In each side of a camera fork a small post stands between the fork and its cover. On one side it is also the axle of an idler gear. From the fork's outer face, outward: the fork has a reamed 6 mm hole, 5.5 deep. The idler, bore 9 and 3.3 wide, lies from 0.6 to 3.9, turns at about 5 rpm in grease, and must not rub on the fork. The cover's inner face is at 4.3. An M3 screw comes through a 3.4 hole in it to hold an outside disc, and needs a thread in the post. Outside that hole is sewage; inside is dry gas at 1 bar, and neither may pass. When the drive's clutch slips, two meshes of 49 N push the idler the same way. Use one design for both sides, 300 a year.

The idler pushes with 2 x 49 = 98 N, 2.25 above the fork. On the 6 mm shank, drilled for M3, that is about 11 MPa, so the given hole is ample. The bearing pressure is 98 / (9 x 3.3) = 3.3 MPa, fine for a slow greased gear, and the post needs no bush.

It is turned from 303 stainless, because the screw hole can let water reach it. The shank is 6.04 for a press fit and 5 long, so it does not bottom. An 11 mm collar, 0.5 high, seats on the fork and keeps the gear off it. The 8.96 journal ends at 4.3, level with the cover's inner face. There a 7 mm counterbore, 1.15 deep, holds an O-ring of 1.5 cord round the M3 thread. The cover squeezes it by 0.35, which closes the screw's leak path.

The part in FreeCAD (millimetres):

```python
"""Cheek post; the cheek is the fork's cover. z runs outward, and the fork's outer face lies at z = 30."""

import FreeCAD as App
import Part
from FreeCAD import Vector

UP = Vector(0, 0, 1)
PITCH = {1.6: 0.35, 2: 0.4, 2.5: 0.45, 3: 0.5, 4: 0.7, 5: 0.8, 6: 1, 8: 1.25}
SLIP = 0.04
PRESS = 0.04
GROOVE_H = 1.15
FORK_Y = 30
TILT_Y = 30.6
POST_D = 9
TILT_ROOM = 4.3


def bores(part, holes):
    """Cuts the holes in the part. A blind thread has two pitches of core hole under it."""
    for at, out, d, deep, seat in holes:
        down = out * -1
        pitch = PITCH[d]
        part = part.cut(Part.makeCylinder((d - pitch) / 2, deep + 2 * pitch, at, down))
        part = part.cut(Part.makeCylinder(d / 2, deep, at, down))
        part = part.cut(Part.makeCylinder(seat[0] / 2, seat[1], at, down))
    return part


def corners(points):
    """Diameter and length pairs as radius and length; a third number is a chamfer at that corner."""
    out = []
    for before, p, after in zip([points[-1], *points], points, [*points[1:], points[0]]):
        here = Vector(p[0] / 2, 0, p[1])
        if len(p) > 2:
            out += [here + (Vector(q[0] / 2, 0, q[1]) - here).normalize() * p[2] for q in (before, after)]
        else:
            out.append(here)
    return out


def half_section(points):
    """The face that is revolved about z."""
    outline = corners(points)
    return Part.Face(Part.makePolygon(outline + [outline[0]]))


POST_END = FORK_Y + TILT_ROOM
POST_HOLES = [(Vector(0, 0, POST_END), UP, 3, 5.5, (7, GROOVE_H))]

post = half_section([(0, FORK_Y - 5), (6 + PRESS, FORK_Y - 5, 0.3), (6 + PRESS, FORK_Y), (POST_D + 2, FORK_Y),
                     (POST_D + 2, TILT_Y - 0.1), (POST_D - SLIP, TILT_Y - 0.1),
                     (POST_D - SLIP, POST_END, 0.2), (0, POST_END)]).revolve(Vector(0, 0, 0), UP, 360)
post = bores(post, POST_HOLES)

result = post
Part.show(result)
```
